We need a lead-in for the cable harness of a robot arm, where it rises from the hollow base into the turning axis. Take the flat iron ring under the base's pedestal as zero, up positive. The ring is flat from 82 to 130 mm across and may be tapped.

Inside it, at +2.5, sit eight screw heads on a 62 mm circle, each 13 mm across and 8 mm high, hanging down. The iron bore above is at least 43 mm wide. At +15.5 begins a liner that stands still with the base and has a 36 mm bore.

The harness is loose PTFE wires and one air hose, lying in a flat spiral below. It is dragged over the entry as the arm turns 180° each way, three shifts a day. It must touch neither iron nor screw heads. Stay within 12 mm below zero. 1,000 a year.

The wires rub here on every turn, so I want a slippery skin with no edge. Acetal gives that, and injection moulding makes throat, lip and flange in one shot.

The throat is 36 mm wide at the lip and 35.2 mm just below its top, which ends at +13.5. Rising wires therefore meet no step at the 36 mm liner. The throat stands 0.4 mm inside the liner's bore, though, and wires that sink back as the arm turns rub over its top inner edge. Square, that edge would scrape them, so it is rounded to 1 mm. At the bottom the throat turns outward over an 11 mm radius.

From there the lip runs out at −9 and back up in an 82 mm skirt, so the piece forms a trough over the screw heads. It clears them by 1.5 mm below and outside, and by at least 0.3 mm at the inner bend. The wall is 2 mm throughout, and throat and skirt taper so that they leave the mould, which parts on the flange's seat. Inside the throat the mould's halves meet at the foot of the top round, 1 mm down, and any flash on that seam is trimmed off.

The 104 mm flange lies on the iron ring and takes three M4 screws on a 93 mm circle, outside the skirt and away from the wires.

The model, in build123d:

```python
"""Bell mouth. z points up from the base's underside; the iron ring, the brief's zero, is at z = 36.5."""

import math
from collections import namedtuple
from build123d import *

Holes = namedtuple("Holes", "plane points steps kind through pitch", defaults=("plain", False, None))


def polar(radius, angle, centre=(0, 0)):
    return centre[0] + radius * math.cos(math.radians(angle)), centre[1] + radius * math.sin(math.radians(angle))


def bolt_circle(diameter, count, start=0, centre=(0, 0)):
    return [polar(diameter / 2, start + k * 360 / count, centre) for k in range(count)]


STOCK = 2.5  # on cast faces that are machined
LEAD_IN = 0.5
CLEARANCE = {3: 3.4, 4: 4.5, 5: 5.5, 6: 6.6, 8: 9, 10: 11, 12: 13}
OUTPUT_ENDS = (-42, 94)
PEDESTAL_UNDER = 39
BELL_BORE, BELL_FLARE, BELL_WALL, BELL_SKIRT, BELL_FLANGE, BELL_SCREWS = 36, 11, 2, 82, 104, bolt_circle(93, 3, 60)  # bell mouth under the pedestal
TURRET_SPLIT = 93


def chamfered(profile):
    """The corners (diameter, z) of a closed half section; a third number chamfers that corner."""
    points = []
    for k, (d, z, *size) in enumerate(profile):
        for other in (profile[k - 1], profile[(k + 1) % len(profile)]) if size else ():
            part = size[0] / math.hypot((other[0] - d) / 2, other[1] - z)
            points.append((d + (other[0] - d) * part, z + (other[1] - z) * part))
        if not size:
            points.append((d, z))
    return points


def half_section(profile):
    return Face(Wire.make_polygon([(d / 2, 0, z) for d, z in chamfered(profile)]))


def turned(profile):
    return Solid.revolve(half_section(profile), 360, Axis.Z)


def above(z):
    return Plane.XY.offset(z)


def passing(plane, points, size, depth, seat=None):
    """Clearance holes for screws; seat is the (diameter, depth) of a counterbore or spot face."""
    return Holes(plane, points, ([seat] if seat else []) + [(CLEARANCE[size], depth)], "plain", True)


def drill(*sets):
    """Cuts sets of holes in the part that is being built. Seats get their lead-in."""
    for holes in sets:
        first = holes.steps[0][0]
        mouth = {"sunk": 0.5 * first, "bored": LEAD_IN, "mouth": LEAD_IN, "reamed": 0.3}.get(holes.kind, 0)
        profile, top = [(0, 0)] + ([(first + 2 * mouth, 0)] if mouth else []), mouth
        for d, depth in holes.steps:
            profile += [(d, -top), (d, -depth)]
            top = depth
        cutter = turned(profile + [(0, -top)])
        add([holes.plane * Pos(x, y) * cutter for x, y in holes.points], mode=Mode.SUBTRACT)


OUTPUT_SEAT = TURRET_SPLIT + OUTPUT_ENDS[0]
BELL_SEAT, BELL_TOP, BELL_THROAT = PEDESTAL_UNDER - STOCK, OUTPUT_SEAT - 1, PEDESTAL_UNDER - 0.5
BELL_LIP = BELL_THROAT - BELL_FLARE

def skin(wall):
    bore, skirt, low, high = BELL_BORE / 2 + wall, BELL_SKIRT / 2 - wall, BELL_LIP + wall, BELL_SEAT - BELL_WALL + wall
    return [(bore - 0.4, BELL_TOP), (bore, low), (skirt, low), (skirt + 0.3, high), (BELL_FLANGE / 2, high)]

with BuildPart() as part:
    with BuildSketch(Plane.XZ) as section:
        Polygon(*skin(0), *skin(BELL_WALL)[::-1], align=None)
        for wall in (0, BELL_WALL):
            for corner, radius in zip(skin(wall)[1:], (BELL_FLARE - wall, 3.5 - wall, 1 + wall)):
                fillet(section.vertices().sort_by_distance(corner)[0], radius)
        fillet(section.vertices().sort_by_distance(skin(0)[0])[0], 1)  # the throat's top inner edge, where sinking wires rub
    revolve()
    drill(passing(above(BELL_SEAT), BELL_SCREWS, 4, BELL_WALL))

result = part.part
```
